The column leads a robot's cables from its base over the turning shoulder. It bears no arm load. Datum: mounting face, on the shoulder axis; x back, z up.

1. Base, z 22: four M8 at (131 and 148, ±12.5), tightened from above; 6 mm dowels at (140.5, ±31); lead channel x 102 to 122, 22 wide.
2. The arm, 98 wide, top z 370, stops 42.5° from the x axis on either side. Its hub, Ø135, ends at z 380.
3. Cable bush on the axis: body Ø70.6, flange Ø88 seated at z 389; M3 at (0, ±40.3).
4. Cap, z 416: M4 at radius 60, ±135°, and (161, ±21).
5. Rear panel, x 165.7, 76 wide, z 28 to 381: M4 at y ±32.5, z 42 and every 81.5. Its 1 mm foam is squeezed to 0.7.
6. Inside: strap at z 345, M5 at y ±19; earth screws, M4, at (y, z) (±22, 82), (22, 100).
7. 400 a year; no metal dies.

The arm's stop leaves a wedge of room behind the shoulder, and the column fills it. Its front is a 45° nose that widens to 78 mm at x 122. With the arm at its stop, that corner lies 53.7 mm from the arm's middle, so 4.7 mm remain.

A hollow post with an overhanging bridge is sand cast in A356 and milled. Walls are 6 mm. The bridge is a trough, open at the top under the cap, and the post has a rear window of 52 x 327. Both openings hold the core, and later let the cables be laid in. The M8 screws are also reached through the window; their 15 mm sole is milled through it.

The skirt round the bush ends at z 381, 1 mm above the turning hub. On the back, ten bosses, Ø7 and 0.7 high, stop the panel, so its screws clamp metal and the foam keeps its 30 % squeeze. The strap and the earth screws sit on cast bosses.

The part in CadQuery (millimetres):

```python
"""Column."""

import math
import cadquery as cq

PITCH = {3: 0.5, 4: 0.7, 5: 0.8, 6: 1, 8: 1.25}
CLEAR = {3: 3.4, 4: 4.5, 5: 5.5, 6: 6.6, 8: 9, 10: 11}


def tan(degrees):
    return math.tan(math.radians(degrees))


def polar(radius, angles, x=0):
    return [(x + radius * math.cos(math.radians(a)), radius * math.sin(math.radians(a))) for a in angles]


def pairs(*points):
    return [(x, side * y) for x, y in points for side in (1, -1)]


def mirrored(half):
    """A whole outline from the corners of its +y half."""
    return half + [(x, -y) for x, y in half[::-1] if y]


def from_above(points, z):
    return cq.Workplane("XY", origin=(0, 0, z)).pushPoints(points)


def from_below(points, z):
    return cq.Workplane("YX", origin=(0, 0, z)).pushPoints([(y, x) for x, y in points])


def from_behind(points, x):
    return cq.Workplane("YZ", origin=(x, 0, 0)).pushPoints(points)


SLIP = 0.05
LEAD_IN = 0.5
CAST_DRAFT = 1.1
CHANNEL_W = 22
CHANNEL_X = (102, 122)
COLUMN_SEAT, COLUMN_TOP, COLUMN_W = 22, 416, 78
COLUMN_NOSE, COLUMN_CORNER, COLUMN_BACK = 83, 122, 165
COLUMN_WALL, COLUMN_SOLE, WINDOW_W, WINDOW_Z = 6, 37, 52, (41, 364)
COLUMN_SCREWS, COLUMN_DOWELS = pairs((131, 12.5), (148, 12.5)), pairs((140.5, 31))  # the screws are reached through the window
BRIDGE_D, BRIDGE_UNDER, BRIDGE_NECK_W, BRIDGE_END_W, BRIDGE_END, FLARE_TOP = 138, 386, 70, 84, 168, 408
SKIRT_UNDER, BUSH_SEAT, TROUGH_FLOOR = 381, 389, 393
BUSH_D = 70.6
BUSH_FLANGE_D = 88
BUSH_SCREWS = pairs((0, 40.3))
COLUMN_STRAP_Z, COLUMN_EARTH, COLUMN_EARTH_X, BOSS_W = 345, [(-22, 82), (22, 82), (22, 100)], 133, 12  # on bosses in the column
GASKET_T = 1
PANEL_SEAT_TOP = 387
PANEL_X, PANEL_BOSS_D = COLUMN_BACK + 0.7 * GASKET_T, 7  # a boss at each screw stops the panel with its gasket squeezed by 30 %
PANEL_SCREWS = [(y, 42 + 81.5 * k) for k in range(5) for y in (-32.5, 32.5)]
CAP_SCREWS = polar(60, (135, 225))
CAP_REAR_SCREWS = pairs((161, 21))
SHOULDER_D = 135
HUB_TOP = 380
CAST_STOCK = 2
BAND_UNDER = 386
HEAD_STRAP_PITCH = 38
COLUMN_STRAP_SCREWS = [(side * HEAD_STRAP_PITCH / 2, COLUMN_STRAP_Z) for side in (1, -1)]
COLUMN_HOLES = [  # kind, d, depth, places; each hole runs along -z of its place
    ("through", CLEAR[8], COLUMN_SOLE + CAST_STOCK - COLUMN_SEAT, from_below(COLUMN_SCREWS, COLUMN_SEAT)),
    ("ream", 6 + SLIP, 9, from_below(COLUMN_DOWELS, COLUMN_SEAT)),
    ("tap", 4, 9, from_behind(PANEL_SCREWS, PANEL_X)),
    ("tap", 4, 11, from_above(CAP_SCREWS + CAP_REAR_SCREWS, COLUMN_TOP)),
    ("tap", 5, 9.5, from_behind(COLUMN_STRAP_SCREWS, COLUMN_CORNER)),
    ("tap", 4, 8, from_behind(COLUMN_EARTH, COLUMN_EARTH_X)),
    ("tap through", 3, BUSH_SEAT - SKIRT_UNDER, from_above(BUSH_SCREWS, BUSH_SEAT))]


def round_bar(d, low, high, points=((0, 0),)):
    return cq.Workplane("XY", origin=(0, 0, low)).pushPoints(list(points)).circle(d / 2).extrude(high - low)


def block(xs, ys, zs):
    return cq.Workplane("XY", origin=(min(xs), min(ys), min(zs))).box(
        abs(xs[1] - xs[0]), abs(ys[1] - ys[0]), abs(zs[1] - zs[0]), centered=False)


def oblong(xs, width, heights, radius):
    """A block along x with rounded corners."""
    return block(xs, (-width / 2, width / 2), heights).edges("|X").fillet(radius)


def pilot_bore(d, mouth, end):
    """An upright bore with a lead-in at its mouth."""
    way = math.copysign(LEAD_IN, end - mouth)
    return (
        cq.Workplane("XZ")
        .polyline([(0, mouth), (d / 2 + LEAD_IN, mouth), (d / 2, mouth + way), (d / 2, end), (0, end)])
        .close()
        .revolve(360, (0, 0, 0), (0, 1, 0))
    )


def cut_holes(body, table):
    for kind, d, depth, places in table:
        body = body.cut(places.circle(d / 2).extrude(-depth))
        if kind == "tap":
            body = body.cut(places.circle((d - PITCH[d]) / 2).extrude(-(depth + 2 * PITCH[d])))
        if kind == "ream":
            body = body.cut(places.circle(round(d) / 2 - 0.1).extrude(-(depth + 1)))
    return body


def keyhole(d, bar, low, high, blend):
    """A disc about the origin with a bar running out of it."""
    return (
        bar.union(round_bar(d, low, high))
        .edges("|Z")
        .filter(lambda e: abs(math.hypot(e.Center().x, e.Center().y) - d / 2) < 0.01)
        .fillet(blend)
    )


def column_section(low, high, inset=0):
    side = COLUMN_W / 2 - inset
    return (
        cq.Workplane("XY", origin=(0, 0, low))
        .polyline(mirrored([(COLUMN_NOSE + 1.41 * inset, 0), (COLUMN_CORNER + 0.41 * inset, side), (COLUMN_BACK - inset, side)]))
        .close()
        .extrude(high - low)
        .edges("|Z and <X")
        .fillet(22 - inset)
    )


def column_bridge():
    """The shoulder's disc, the neck, and the flare over the column."""
    low, neck, end = BAND_UNDER - 1, BRIDGE_NECK_W / 2, BRIDGE_END_W / 2
    bar = (
        cq.Workplane("XY", origin=(0, 0, low))
        .polyline(mirrored([(10, neck), (COLUMN_CORNER - 16, neck), (COLUMN_CORNER + 2, end), (BRIDGE_END - 0.8, end), (BRIDGE_END, 0)]))
        .close()
        .extrude(COLUMN_TOP - low)
    )
    for x, radius in ((COLUMN_CORNER - 16, 30), (COLUMN_CORNER + 2, 12), (BRIDGE_END - 0.8, 3)):
        bar = bar.edges("|Z").filter(lambda e: abs(e.Center().x - x) < 0.01).fillet(radius)
    bridge = keyhole(BRIDGE_D, bar, low, COLUMN_TOP, 24)

    # the underside climbs to each side of the middle, a casting's draft
    reach = 110
    edge = BRIDGE_UNDER + reach * tan(CAST_DRAFT)
    under = (
        cq.Workplane("YZ", origin=(-100, 0, 0))
        .polyline([(0, BRIDGE_UNDER), (reach, edge), (reach, BRIDGE_UNDER - 20), (-reach, BRIDGE_UNDER - 20), (-reach, edge)])
        .close()
        .extrude(300)
    )
    bridge = bridge.cut(under)

    flare = [(COLUMN_W / 2 - 0.3, BRIDGE_UNDER), (BRIDGE_END_W / 2 + 0.3, FLARE_TOP), (BRIDGE_END_W, FLARE_TOP), (BRIDGE_END_W, BRIDGE_UNDER)]
    for side in (1, -1):
        bridge = bridge.cut(
            cq.Workplane("YZ", origin=(COLUMN_CORNER - 20, 0, 0))
            .polyline([(side * y, z) for y, z in flare])
            .close()
            .extrude(80)
        )
    return bridge


def column_body():
    return (
        round_bar(SHOULDER_D - 1, SKIRT_UNDER, BUSH_SEAT)
        .union(column_section(COLUMN_SEAT, TROUGH_FLOOR))
        .union(column_bridge())
    )


def column_core():
    wall, floor, half = COLUMN_WALL, COLUMN_SOLE + CAST_STOCK, BOSS_W / 2
    core = (
        column_section(floor, COLUMN_TOP, wall)
        .cut(block((COLUMN_BACK - 16, COLUMN_BACK), (-COLUMN_W / 2, COLUMN_W / 2), (floor, COLUMN_TOP)))  # posts for the panel's screws
        .union(block((COLUMN_BACK - 17, COLUMN_BACK - 10), (-WINDOW_W / 2, WINDOW_W / 2), (floor, COLUMN_TOP)))
        .cut(block((COLUMN_NOSE, COLUMN_CORNER), (-COLUMN_W / 2, COLUMN_W / 2), (COLUMN_STRAP_Z - half, COLUMN_STRAP_Z + half)))  # the strap's seat
    )
    for y, z in COLUMN_EARTH:
        core = core.cut(block((COLUMN_NOSE, COLUMN_EARTH_X), (y - math.copysign(half, y), 2 * y), (z - half, z + half)))
    neck = BRIDGE_NECK_W / 2 - wall
    trough = block((0, COLUMN_CORNER + 5), (-neck, neck), (TROUGH_FLOOR, COLUMN_TOP))
    return (
        core.union(oblong((COLUMN_BACK - 12, COLUMN_BACK), WINDOW_W, WINDOW_Z, 5))
        .union(keyhole(BRIDGE_D - 2 * wall, trough, TROUGH_FLOOR, COLUMN_TOP, 24 + wall))
        .cut(round_bar(13, TROUGH_FLOOR, COLUMN_TOP + CAST_STOCK + 3, CAP_SCREWS))
        .union(round_bar(BUSH_D - 5, SKIRT_UNDER - 1, TROUGH_FLOOR))
    )


def bush_seat(body):
    return body.cut(pilot_bore(BUSH_D, BUSH_SEAT, HUB_TOP)).cut(round_bar(BUSH_FLANGE_D + 1, BUSH_SEAT, TROUGH_FLOOR + 1))


def sole_seat():
    """The seat of the column's screws, milled in through the window."""
    return oblong((COLUMN_CORNER, COLUMN_BACK), WINDOW_W - 2, (COLUMN_SOLE, COLUMN_SOLE + 13), 5.5)


channel = (
    block(CHANNEL_X, (-CHANNEL_W / 2, CHANNEL_W / 2), (COLUMN_SEAT, COLUMN_SOLE + CAST_STOCK))
    .edges("|Z")
    .fillet(7)
)

column = bush_seat(column_body().cut(column_core()))
column = (
    column.cut(block((COLUMN_BACK, BRIDGE_END + 1), (-COLUMN_W, COLUMN_W), (COLUMN_SEAT, PANEL_SEAT_TOP)))
    .union(from_behind(PANEL_SCREWS, COLUMN_BACK).circle(PANEL_BOSS_D / 2).extrude(PANEL_X - COLUMN_BACK))
    .cut(channel)
    .cut(sole_seat())
)
column = cut_holes(column, COLUMN_HOLES)

result = column
```
